A drone's battery slides in from the tail and is held by a latch on each side, pinched to release: 60,000 latches a year.

Datum in mm: battery centreline x 0; y aft from the face in the aircraft that the latch catches; z 0 at the latch's middle.
- Aircraft: the catching wall's inner edge is at x 24.0.
- Battery end cap: side wall x 23.8 to 25, with an opening 9.1 high for the finger. Rear wall inside at y 14.1, circuit board at y 8.5. The sliding channel between them is 4.3 high.
- One coil spring between the latches: inside diameter 3, on x at y 10.8, ends at x ±7, 4.5 N at rest.
- A stop allows 2.1 of travel.
- Each latch holds 25 N in a jolt. It clicks in by itself when the battery is pushed home.

Pushing home has to move the latch, so the hook's front is a ramp of about 35 degrees to the battery's travel. Its rear face is square, so that a pull cannot cam it open.

The hook reaches x 25.35 and catches 1.4 mm of the wall. The 2.1 mm stroke then frees it by 0.7. Its arm is 1.6 x 4 mm. A 25 N pull acts 1.8 mm off the arm's middle, which makes 26 MPa of bending and 4 of tension. ABS yields near 40, so this neck is the weak spot. A sharp corner between arm and hook would about double those 30 MPa to 60. The corner therefore has a 0.3 mm radius, which fits in the 0.35 between arm and wall and brings the peak to about 48 MPa. That is still too much for ABS, so the latch is moulded in polycarbonate, which yields near 60. Its granulate has to be dried first, or the latch comes out brittle. At rest the spring takes up the lip's 0.15 of play, so the wall's edge lies over the last 0.1 of the radius: a pull moves the latch in by that 0.1 at most, onto the square face.

The pull bends the arm equally along its whole length, so a sharp corner at the finger pad would see 60 MPa too. There a 45 degree bevel with the same radius at its foot thickens the arm from 1.6 to 2.2 mm before it meets the pad, which halves the 30 MPa at that corner.

The slider is 4 mm thick for the channel. A finger pad, 8.8 mm high, stands 2.2 mm out of the cap. Behind it a lip, 11.2 mm high, cannot pass the opening and keeps the latch in. A small square tongue sits inside the spring.

It is moulded, parted through its middle, and symmetrical about it, so one tool serves both sides.

The part in build123d (millimetres):

```python
"""Battery latch. A slider with a finger pad, a hook that catches the hull's wall, and a tongue for the spring.

x and z are the brief's. y counts from the aircraft's origin: the brief's y 0 is y 74.7 here, 0.1 aft of the hook's rear face.
"""

import math
from build123d import *

THIN = 1.2  # the battery cap's walls
FINE_DRAFT = math.tan(math.radians(0.6))  # of the finger pad and the lip
LEAD_IN = 0.3
SEAM = 50  # a level in the aircraft, used only in the cap's outline
HULL_END = 78
FLANGE_END, CAP_END = HULL_END + THIN, 90
BATTERY_CAP = [(25, 12, 4), (25, SEAM - 0.3, 1.5), (15, SEAM - 0.3, 0.5), (15, 62, 2.5)]  # x, z
PACK_BOARD_Y = 83.2
LATCH_T = 4
LATCH_PAD = 8.8
LATCH_SEAT = 7
CATCH_Y = 74.6
ROOT_COVE = 0.3  # inside corners at both ends of the arm, which a pull on the hook bends


def oblong(width, length, radius=0, x=0, y=0):
    return [(x + i * width / 2, y + j * length / 2, radius) for i, j in ((1, -1), (1, 1), (-1, 1), (-1, -1))]


def shrunk(points, by, least=0.3):
    """An anticlockwise outline of (x, y, corner radius) moved inward; least: the smallest radius left."""
    moved = []
    for before, here, after in zip(points[-1:] + points[:-1], points, points[1:] + points[:1]):
        into, out = (Vector(b[0] - a[0], b[1] - a[1]).normalized() for a, b in ((before, here), (here, after)))
        mitre = Vector(-into.Y - out.Y, into.X + out.X) * (by / (1 + into.dot(out)))
        radius = here[2] if len(here) > 2 else 0
        moved.append((here[0] + mitre.X, here[1] + mitre.Y, radius and max(radius - by * math.copysign(1, into.cross(out).Z), least)))
    return moved


def outline(points, plane=Plane.XY):
    """A sketch of a polygon with rounded corners."""
    with BuildSketch(plane) as sketch:
        Polygon(*[p[:2] for p in points], align=None)
        for x, y, radius in (p for p in points if len(p) > 2 and p[2]):
            fillet(sketch.vertices().sort_by_distance((x, y, 0))[0], radius)
    return sketch.sketch


def stack(points, levels, plane=Plane.XY, least=0.3):
    """A drafted block: the outline at each (height, inset) of levels."""
    with BuildPart() as block:
        loft([outline(shrunk(points, inset, least), plane.offset(height)) for height, inset in levels], ruled=True)
    return block.part


def slab(points, start, end, plane=Plane.XY):
    with BuildPart() as block:
        extrude(outline(points, plane.offset(start)), amount=end - start, dir=plane.z_dir)
    return block.part


def latch_outline():
    wall, back = BATTERY_CAP[0][0] - THIN - 0.15, CAP_END - THIN - 0.15
    inner, front, middle = wall - 1.6, PACK_BOARD_Y + 0.15, PACK_BOARD_Y + 2.3
    return [(inner, CATCH_Y - 3.6), (wall - 0.3, CATCH_Y - 3.6), (wall + 1.7, CATCH_Y - 0.7), (wall + 1.7, CATCH_Y), (wall, CATCH_Y, ROOT_COVE),
            (wall, FLANGE_END - 0.4, ROOT_COVE), (wall + 1, FLANGE_END + 0.6), (wall, FLANGE_END + 0.6),  # a bevel that runs out inside the finger pad
            (wall, back), (LATCH_SEAT, back),
            (LATCH_SEAT, middle + 0.8), (LATCH_SEAT - 2, middle + 0.8), (LATCH_SEAT - 2, middle - 0.8), (LATCH_SEAT, middle - 0.8), (LATCH_SEAT, front), (inner, front)]


wall, back = BATTERY_CAP[0][0] - THIN - 0.15, CAP_END - THIN - 0.15
length, middle = back - FLANGE_END - 0.2, (back + FLANGE_END + 0.2) / 2
taper = lambda height: [(-height / 2, height * FINE_DRAFT / 2), (0, 0), (height / 2, height * FINE_DRAFT / 2)]
with BuildPart() as latch:
    add(slab(latch_outline(), -LATCH_T / 2, LATCH_T / 2))
    chamfer(latch.edges().filter_by(Axis.X).group_by(Axis.Y)[-1], LEAD_IN)  # clears the rounded corners between the channel and the cap's rear wall
    for z in (0.8, -0.8 - LATCH_T):
        add(slab(oblong(3, 3, 0, LATCH_SEAT - 1.5, PACK_BOARD_Y + 2.3), z, z + LATCH_T), mode=Mode.SUBTRACT)
    add(stack(oblong(4, length, 0.6, wall + 1.6, middle), taper(LATCH_PAD)))
    add(stack(oblong(1.2, length - 1, 0, wall - 0.6, middle), taper(LATCH_PAD + 2.4)))

result = latch.part
```
